This part closes the underside of a robot vacuum cleaner. Datum: the floor midway between the drive wheels; front −y, z up, mm.
- Chassis: deck at z 22; bosses end at z 14.4 at (0,−41), (±58,−114), (±126,60), (0,139), for 2.9 mm screws.
- Bumper: pushed in, its ring comes back to a radius of 166 in front; its tabs and arms pass further in, down to z 19.1.
- Leave free: tyres, 70 x 16, at x ±124; their arms, x ±132 to ±147, y −44 to 21; brush guard, x −110.3 to 97, y ±32.8; castor, 45 across, at (0,−124); side brush hub, 25 across, at (−114,−94); oval sensor well, 25 x 45, at (87.5,109); the roller's gear case, x 96 to 110, which comes down to z 12.1 at y −5.
- Six floor sensors look down at 17, 63 and 130 degrees either side of the front, radii 154, 160 and 167.
- Two charging plates, 33 x 10, with a 4 mm wide tab at each end, at (±44,138.5), faces at z 8.6. The socket of their leads, 22 x 7, lies on the cover at (−10,118).
- A 0.4 kg lithium battery lies above, from z 13.5; V-0 is required.
- 100,000 a year.

V-0 under a battery, and this many openings, point to PC-ABS V0, injection moulded with a 2.5 mm floor. Under the battery the recesses for the label and the foam pad leave 1.8 mm, so the grade must be listed as V-0 at 1.5 mm, not only at 2.5 mm.

The underside lies at z 10 and curves up toward the rim, so carpet edges slide under it. The front rim stops at z 18.8, 0.3 mm below the bumper's arms. Screw heads sit in recesses at z 12.6, with 1.8 mm of plastic between them and the chassis bosses.

A dish 3.4 mm deep takes the side brush's hub. The charging plates stand on raised pads, and slots at their ends let their tabs through to be folded over inside. A round skid about the rear screw ends at z 8.5, so it touches before the plates when the robot tips back. The mould is fed at (0,39), just behind the guard.

Low ribs, 1.4 mm wide and 3 mm high, stiffen the flat area behind the guard. A shallow recess keeps the battery's foam pad in place.

The strip between the guard and the right tyre is 66 mm long and, at its middle, only 3.3 mm wide and 1.9 mm thick. Without a rib, at a yield stress of 60 MPa, it would bear 8 x 60 x 2.0 / 66, about 14 N, and a thumb gives more when the brush is cleaned. So it has a rib inside, 1.4 mm wide at its root and 5 mm high, at x −113.5 from y −38 to 38. With the rib's draft counted, the strip bears 8 x 60 x 12.9 / 66, about 94 N.

A relief 0.5 mm deep under the roller's gear case would clear it by only 0.1 mm, so some covers would touch it and hum, and a channel passing below would leave 1.4 mm of floor there. So the relief is 0.9 mm deep, and the channel at x 97 to 115 keeps to y 2 to 8, beside it: that gives 0.5 mm of air and 1.6 mm of floor.

CAD program (CadQuery, mm):

```python
"""Bottom cover."""

import math
import cadquery as cq

DRAFT = 0.6
SHUT_OFF = 4
GATE_ROOM = 0.8
BIG_CLEAR = 3.2
SIDES = (1, -1)  # left, right
BASE = 10
BASE_WALL = 2.5
DECK = 22
RIM_END = 11
BASE_R, BASE_FRONT_R, BASE_FRONT_Z = 175.5, 165.5, 18.8
BASE_SCREWS = [(0, -41), (58, -114), (-58, -114), (126, 60), (-126, 60), (0, 139)]
BASE_SCREW_Z, BASE_BOSS_Z, SKID_Z = 12.6, 14.4, 8.5
CASTOR_Y = -124
CASTOR_WELL = 48
ROLLER_Y = -5
BAY_X = (-110.5, 94)
BAY_Y = (-32, 32)
BARB = 0.8
LATCHES = [-57, 57]
ROLLER_CASE_X = 98.7
BRUSH_AT = (-114, -94)
BRUSH_HOLE = 30
BRUSH_DISH_R = 33
BRUSH_DISH_Z = 13.4
BATTERY_Y = -69
BATTERY_Z = 13.5
PLATE_SOCKET, PLATE_SOCKET_AT = (22, 7, 5.8), (-10, 118)  # in line, so that the bottom cover can be unplugged
CLIFFS = [(side * a, r) for a, r in ((17, 154), (63, 160), (130, 167)) for side in SIDES]  # bearing, radius
PLATE_X = 44
PLATE_Y = 138.5
PLATE_L = 33
PLATE_W = 10
PLATE_Z = 9
TAB_W = 4
OVAL_AT = (87.5, 109)
OVAL_L = 45
OVAL_W = 25


def level(z):
    """The floor plane, raised to z."""
    return cq.Workplane("XY", origin=(0, 0, z))


def polygon(on, *points):
    """Draws a closed outline on a workplane; corners (x, y) or (x, y, radius)."""
    for i, (a, b, c) in enumerate(zip(points[-1:] + points[:-1], points, points[1:] + points[:1])):
        at, r = cq.Vector(*b[:2]), b[2] if len(b) > 2 else 0
        u, v = (cq.Vector(*a[:2]) - at).normalized(), (cq.Vector(*c[:2]) - at).normalized()
        half = u.getAngle(v) / 2
        start, end = at + u * (r / math.tan(half)), at + v * (r / math.tan(half))
        on = on.lineTo(start.x, start.y) if i else on.moveTo(start.x, start.y)
        if r:
            middle = at + (u + v).normalized() * (r / math.sin(half) - r)
            on = on.threePointArc((middle.x, middle.y), (end.x, end.y))
    return on.close()


def block(xs, ys, z0, z1):
    return cq.Workplane("XY", origin=(xs[0], ys[0], z0)).box(xs[1] - xs[0], ys[1] - ys[0], z1 - z0, centered=False)


def cone(d, at, z0, z1, draft=DRAFT):
    """A disc of diameter d at z0, run to z1 and narrowing by the draft; a negative draft widens it."""
    height = abs(z1 - z0)
    end_r = d / 2 - height * math.tan(math.radians(draft))
    return cq.Solid.makeCone(d / 2, end_r, height, cq.Vector(*at, z0), cq.Vector(0, 0, z1 - z0))


def frustum(w, h, r, z0, z1, draft):
    """A rounded rectangle at z0, run to z1 and narrowing by the draft."""
    inset = abs(z1 - z0) * math.tan(math.radians(draft))
    start = cq.Sketch().rect(w, h).vertices().fillet(r)
    end = cq.Sketch().rect(w - 2 * inset, h - 2 * inset).vertices().fillet(r - inset)
    return level(z0).placeSketch(start, end.moved(cq.Location(cq.Vector(0, 0, z1 - z0)))).loft(ruled=True)


def ring(*profile):
    """A profile of (radius, height) revolved about z."""
    return polygon(cq.Workplane("YZ"), *profile).revolve(360, (0, 0), (0, 1))


def base_plan(z, grow):
    """The cover's outline: round in front, with a step out to the rear on both sides."""
    r, x = BASE_FRONT_R + grow, 190 + grow
    shift = grow * math.tan(math.atan2(190 - BASE_FRONT_R, 29 - 6) / 2)
    d = r * math.sqrt(0.5)
    return (
        level(z)
        .moveTo(-x, 200 + grow)
        .lineTo(-x, 29 - shift)
        .lineTo(-r, 6 - shift)
        .lineTo(-r, 0)
        .threePointArc((-d, -d), (0, -r))
        .threePointArc((d, -d), (r, 0))
        .lineTo(r, 6 - shift)
        .lineTo(x, 29 - shift)
        .lineTo(x, 200 + grow)
        .close()
        .val()
    )


def plan_prism(inset, top, bottom):
    """The outline, narrowing downwards by 1 degree."""
    narrowing = (top - bottom) * math.tan(math.radians(1))
    return cq.Solid.makeLoft([base_plan(top, -inset), base_plan(bottom, -inset - narrowing)], True)


def dish(inset):
    top = DECK - 0.1 + (inset > 0)
    return ring((0, BASE + inset), (162 - 0.375 * inset, BASE + inset, 42 - inset), (BASE_R - 1.52 * inset + 1.14 * (inset > 0), top), (0, top))


def brush_dish(inset=0):
    """The hollow round the side brush's hub."""
    return ring(
        (0, BASE - 1),
        (BRUSH_DISH_R + 4 + inset / 4, BASE - 1 + inset),
        (BRUSH_DISH_R - 14 + inset / 4, BRUSH_DISH_Z + inset, 12),
        (0, BRUSH_DISH_Z + inset),
    ).translate((*BRUSH_AT, 0))


def cliff_window(r):
    """Those at the sides break through the front rim."""
    edge = -r - (8 if 0 < BASE_FRONT_R - r < 8 and r < 162 else 5.2)
    return polygon(level(BASE - 1), (-12.5, edge, 1), (12.5, edge, 1), (12.5, 6.5 - r, 9), (-12.5, 6.5 - r, 9)).extrude(DECK - BASE + 1)


PAD_Z = BATTERY_Z - 1.4
WHEEL_OPENING = [(114.6, -38.5, 1), (132, -38.5), (132, -44, 1), (147.6, -44, 1), (147.6, 21, 1), (134.6, 21), (134.6, 39.5, 1), (114.6, 39.5, 1)]
RIM_SLIT_Z = BASE_FRONT_Z - 1.6
CHARGE_PLATES, GATE_MARK = [(side * PLATE_X, PLATE_Y) for side in SIDES], (0, 39)

inner = BASE + BASE_WALL
cover = dish(0).intersect(plan_prism(0, DECK, BASE - 1))

# the bumper's tabs and arms pass over the front rim
rim_slope = (DECK - BASE_FRONT_Z) * math.tan(math.radians(SHUT_OFF))
cover = cover.cut(
    cq.Workplane("YZ")
    .polyline([(-200, BASE_FRONT_Z), (RIM_END, BASE_FRONT_Z), (RIM_END + rim_slope, DECK), (-200, DECK)])
    .close()
    .extrude(200, both=True)
)
cover = cover.cut(dish(BASE_WALL).intersect(plan_prism(BASE_WALL, DECK + 1, BASE)))
cover = cover.union(brush_dish(BASE_WALL).intersect(dish(1)).intersect(plan_prism(1, DECK, BASE)))
cover = cover.cut(brush_dish())
cover = cover.union(level(inner).pushPoints(BASE_SCREWS).circle(9.6 / 2).extrude(BASE_BOSS_Z - inner))

# seat of the plates' socket
length, width, _ = PLATE_SOCKET
cover = cover.union(
    level(inner)
    .pushPoints([(PLATE_SOCKET_AT[0], PLATE_SOCKET_AT[1] + side * (width / 2 + 0.75)) for side in SIDES])
    .rect(length - 6, 1.4)
    .extrude(3)
)

# rear skid
cover = cover.union(cone(20 + 2 * 1, BASE_SCREWS[-1], BASE + 0.4, SKID_Z, 68))

for x, y in CHARGE_PLATES:
    cover = cover.union(frustum(PLATE_L + 5 + 2 * 0.7, PLATE_W + 5 + 2 * 0.7, 4 + 0.7, inner, PLATE_Z, 20).translate((x, y, 0)))
cover = cover.cut(level(inner).pushPoints(CHARGE_PLATES).rect(PLATE_L + 2, PLATE_W).extrude(2.8).edges("|Z").fillet(2))
cover = cover.union(cone(CASTOR_WELL + 3.4, (0, CASTOR_Y), inner, DECK - 0.1))

# ribs
cover = cover.union(level(inner).pushPoints([(x, 80) for x in (-100, -60, -20, 20, 60)]).rect(1.4, 48).extrude(3))
cover = cover.union(level(inner).pushPoints([(-25, y) for y in (62, 98)]).rect(190, 1.4).extrude(3))

# stiffens the narrow strip between the guard and the right wheel
cover = cover.union(level(inner).rect(1.4, 76).extrude(5, taper=DRAFT).translate((-113.5, 0, 0)))

cover = cover.cut(cone(CASTOR_WELL, (0, CASTOR_Y), inner, DECK, -DRAFT))
cover = cover.cut(level(BASE).pushPoints([(0, CASTOR_Y)]).circle(CASTOR_WELL / 2).extrude(BASE_WALL))

# openings for the wheels, the roller's bay and the oval
opening_h = inner + 4 - (BASE - 1)
wheel_opening = polygon(level(BASE - 1), *WHEEL_OPENING).extrude(opening_h)
cover = cover.cut(wheel_opening).cut(wheel_opening.mirror("YZ"))
cover = cover.cut(
    block((BAY_X[0] - 0.1, 97.3), (BAY_Y[0] - BARB - 0.1, BAY_Y[1] + BARB + 0.1), BASE - 1, inner + 4).edges("|Z").fillet(1.2)
)
cover = cover.cut(level(BASE - 1).pushPoints([OVAL_AT]).slot2D(OVAL_L, OVAL_W, 90).extrude(opening_h))
cover = cover.cut(level(BASE - 1).pushPoints([BRUSH_AT]).circle(BRUSH_HOLE / 2).extrude(DECK - BASE + 1))

for angle, r in CLIFFS:
    cover = cover.cut(cliff_window(r).rotate((0, 0, 0), (0, 0, 1), angle))

# ahead of the front cliff windows
rim_slit = block((-15, 15), (-BASE_FRONT_R - 1, -BASE_FRONT_R + 3.6), RIM_SLIT_Z, DECK)
for angle, _ in CLIFFS[:2]:
    cover = cover.cut(rim_slit.rotate((0, 0, 0), (0, 0, 1), angle))

# finger recesses
for x in LATCHES:
    cover = cover.cut(polygon(level(BASE), (x - 9, BAY_Y[1] - 1), (x + 9, BAY_Y[1] - 1), (x + 9, 45, 5), (x - 9, 45, 5)).extrude(0.9))

# label recess
cover = cover.cut(level(BASE).pushPoints([(0, -75)]).rect(134, 29).extrude(0.3).edges("|Z").fillet(10))

# battery pad
cover = cover.cut(
    level(PAD_Z).pushPoints([(0, BATTERY_Y)]).rect(110 + 2 * 0.5, 30 + 2 * 0.5).extrude(inner - PAD_Z).edges("|Z").fillet(3 + 0.5)
)

# room for the roller's gear case
case_end = ROLLER_CASE_X + 13
cover = cover.cut(frustum(case_end - BAY_X[1], 12, 1, inner, inner - 0.9, 20).translate(((BAY_X[1] + case_end) / 2, ROLLER_Y, 0)))

# channels from the bay to the wheels; the left one passes beside the gear case's relief
cover = cover.cut(block((97, 115), (2, 8), BASE, BASE + 0.6))
cover = cover.cut(block((-115, -110), (-9, 8), BASE, BASE + 0.6))

# clears the guard's gate mark
cover = cover.cut(level(BASE).pushPoints([(BAY_X[0], 0)]).rect(2 * GATE_ROOM, 7).extrude(BASE_WALL).edges("|Z").fillet(0.5))
cover = cover.cut(ring((3.2, BASE), (4.4, BASE), (4.3, BASE + 0.4), (3.3, BASE + 0.4)).translate((*GATE_MARK, 0)))

for place in BASE_SCREWS:
    cover = cover.cut(cone(6.6, place, SKID_Z, BASE_SCREW_Z, 1))
cover = cover.cut(level(BASE_SCREW_Z).pushPoints(BASE_SCREWS).circle(BIG_CLEAR / 2).extrude(BASE_BOSS_Z - BASE_SCREW_Z))
cover = cover.cut(
    level(PLATE_Z)
    .pushPoints([(x + side * (PLATE_L / 2 - 0.2), y) for x, y in CHARGE_PLATES for side in SIDES])
    .rect(1.4, TAB_W + 0.4)
    .extrude(inner - PLATE_Z)
)

result = cover
```
